- Stands between the two decks of a quadcopter's frame, directly over a landing leg, and passes the landing blow on to the upper deck.
- Distance between the decks: 25 mm. Both have a 3.2 mm hole on the post's axis.
- From below, an M3 screw comes up through the 6 mm thick leg and the lower deck, and enters 6 mm. It clamps leg and deck against the post.
- From above, an M3 screw enters 4 mm.
- Worst load: about 330 N along the axis, in a flat drop of 0.3 m.
- Outdoors, with dew.
- 4,000 a year.

Both screws pull on this piece, so it needs a good thread at each end and square faces 25 mm apart. I turn it from 6 mm aluminium 6061-T6 bar, the same thickness as the leg, so that the lower deck is clamped between equal faces.

Each end is drilled 2.5 mm to a depth of 10 mm and tapped M3 for 8.5 mm. The longer screw enters 6 mm and can't reach the end of the thread. The two holes leave about 3.5 mm of solid metal between their points, so they stay blind.

From 12 mm up, the post is necked to 4.6 mm, which leaves 0.8 mm round the thread. That is the weakest section, 9.5 mm², and 330 N gives 35 MPa there, far below yield. Black anodising protects it from dew.

The part in CadQuery (millimetres):

```python
"""Leg post. It stands between the plates over a leg; M3, blind, at both ends."""

import math
import cadquery as cq

POST_L = 25
LEG_D = 6
LEG_POST_STEP = 12  # the post over each leg is as thick as the leg up to here
LEG_POST_D = 4.6  # above the step, with a wall round its thread
LEG_THREAD = 8.5  # to the tap's tip; the screws enter 6 at most
LEG_DRILL = 10
EDGE_BREAK = 0.3
DRILL_POINT = 1 / math.tan(math.radians(59))

post = (
    cq.Workplane("XY")
    .circle(LEG_D / 2)
    .extrude(LEG_POST_STEP)
    .faces(">Z")
    .workplane()
    .circle(LEG_POST_D / 2)
    .extrude(POST_L - LEG_POST_STEP)
    .edges("<Z")
    .chamfer(EDGE_BREAK)
)

hole = (
    cq.Workplane("XZ")
    .polyline([(0, 0), (1.5, 0), (1.5, LEG_THREAD), (1.25, LEG_THREAD), (1.25, LEG_DRILL), (0, LEG_DRILL + 1.25 * DRILL_POINT)])
    .close()
    .revolve(360, (0, 0), (0, 1))
)

result = post.cut(hole).cut(hole.mirror("XY").translate((0, 0, POST_L)))
```
